Under each rotor of a spraying drone a nozzle hangs in clean downwash, and this piece holds it there; 12,000 are needed a year. Measured down from its top, it sits 26 mm deep in a rubber sleeve with a 14.6 mm bore, with a 3 mm cross pin at 12 mm, square to the line toward the drone's body, and the bought nozzle body clips on a 15 mm round and stops at 166 mm. A 6 mm pressure hose comes up from the nozzle through the middle and has to leave on the side toward the drone's body, at 45° upward and with a bend of no less than 18 mm radius, somewhere below the sleeve, and crop may push the nozzle sideways with 20 N, 30 mm below the clip's stop.

The clip and the sleeve both want a 15 mm round, and the hose wants the middle free, so this is a tube. I saw it to 166 mm from 6061-T6 with a 1 mm wall, which leaves a 13 mm bore for the 6 mm hose, and anodise it. The hose carries the pressure, so the tube has none to hold. Rain and wash water would still run down the hose into its opening and stand on the nozzle body, so the gap round the hose must be closed with neutral-cure silicone once the hose is in.

The hose leaves through an 11 mm hole centred 39 mm below the top, so its edge is 7.5 mm clear of the sleeve. At 45° a 6 mm hose is 8.5 mm high, it rises another 1 mm on its way through the wall, and the remaining 1.5 mm is clearance.

That hole is the weak section, as it takes out more than a quarter of the tube's round. A push of 20 N at 157 mm below it makes 3.1 N m, and the remaining section of about 55 mm³ sees 57 MPa, which 6061-T6 carries easily. The pin's 3 mm hole goes through both walls at right angles to the hose's opening.

The part in build123d (millimetres):

```python
"""Lance. z = 0 lies 62 mm above its top, and -x points to the drone's body."""

from build123d import *

THIN_WALL = 1
LANCE_D = 15
LANCE_TOP = -62
LANCE_END = -228
LANCE_INLET_Z = -101
LANCE_INLET_D = 11
LANCE_PIN_D, LANCE_PIN_Z = 3, -74  # the cross pin, through sleeve and lance


def discs(d, places=((0, 0),), plane=Plane.XY):
    with BuildSketch(plane) as sketch:
        with Locations(*places):
            Circle(d / 2)
    return sketch.sketch


def level(z):
    return Plane.XY.offset(z)


def tube(d, wall, z0, z1):
    with BuildPart() as stock:
        with BuildSketch(level(z0)):
            Circle(d / 2)
            Circle(d / 2 - wall, mode=Mode.SUBTRACT)
        extrude(amount=z1 - z0)
    return stock.part


with BuildPart() as lance:
    add(tube(LANCE_D, THIN_WALL, LANCE_END, LANCE_TOP))
    extrude(discs(LANCE_INLET_D, [(0, LANCE_INLET_Z)], Plane.YZ), -LANCE_D, mode=Mode.SUBTRACT)
    extrude(discs(LANCE_PIN_D, [(0, LANCE_PIN_Z)], Plane.XZ), LANCE_D, both=True, mode=Mode.SUBTRACT)

result = lance.part
```
